This is the stiff back of the bumper behind the robot, one for each bumper half, four a year. Measure from the robot's mid-plane. The piece butts against the inner face of the half's side board at 357 mm and runs toward the middle, where its twin comes from the other side. A 1 mm cloth is stapled round it, and the covered halves must not touch. The contest fixes the height at 127 mm.

Two 4.2 x 45 mm wood screws come through the 18 mm side board into the end, 35.5 mm above and 34.5 mm below mid-height. Rubber buffers on the frame back the piece at 50, 247.5 and 337.5 mm. Another robot may push with 1,200 N between them. Foam and cloth go on the outside.

Staples and end screws both ask for wood, and knocks ask for wood that won't split along one grain. Plywood meets both and only needs sawing.

The longest stretch between buffers is 197.5 mm. A push of 1,200 N in its middle gives 1,200 x 197.5/4 = 59,000 N·mm. At 18 mm thick the section is 127 x 18²/6 = 6,860 mm³, so the stress is under 9 MPa, a fraction of what birch plywood bears. The thickness also leaves nearly 7 mm of wood on each side of the screws.

The board is 354 mm long and ends 3 mm short of the mid-plane. With 1 mm of cloth on each half, 4 mm stays open between them.

The screws reach 27 mm into the end. Pilot holes of 3 mm, 28 mm deep, keep the plies from being forced apart.

The part in build123d (millimetres):

```python
"""Rear board. x = 0 is the end on the side board, 357 from the robot's mid-plane; x runs toward the middle, and y is up."""

from functools import cache
from build123d import *

FRAME_X = 410
FRAME_Y = 350
BUMPER_Z = 41
BUMPER_H = 127
PLY = 18
CLOTH = 1
BUMPER_GAP = 6
WOOD_PILOT = 3
PILOT_DEPTH = 28
BUMPER_X, BUMPER_Y = FRAME_X + BUMPER_GAP, FRAME_Y + BUMPER_GAP
BOARD_L = 2 * (BUMPER_X + CLOTH + PLY)
REAR_L = BUMPER_Y - 2  # ends 3 short of the robot's mid-plane
CORNER_SCREWS_Z = (70, 140)


def block(x, y, z, mode=Mode.ADD):
    """A box between pairs of limits."""
    with Locations((sum(x) / 2, sum(y) / 2, sum(z) / 2)):
        Box(*(abs(b - a) for a, b in (x, y, z)), mode=mode)


CORNER_SCREWS = [(end * (BOARD_L - PLY) / 2, z - BUMPER_Z - BUMPER_H / 2) for end in (-1, 1) for z in CORNER_SCREWS_Z]


@cache
def make_return_board(length):
    with BuildPart() as board:
        block((0, length), (-BUMPER_H / 2, BUMPER_H / 2), (0, PLY))
        with Locations(*[(0, z, PLY / 2) for _, z in CORNER_SCREWS[:2]]):
            Cylinder(WOOD_PILOT / 2, 2 * PILOT_DEPTH, rotation=(0, 90, 0), mode=Mode.SUBTRACT)
    return board.part


result = make_return_board(REAR_L)
```
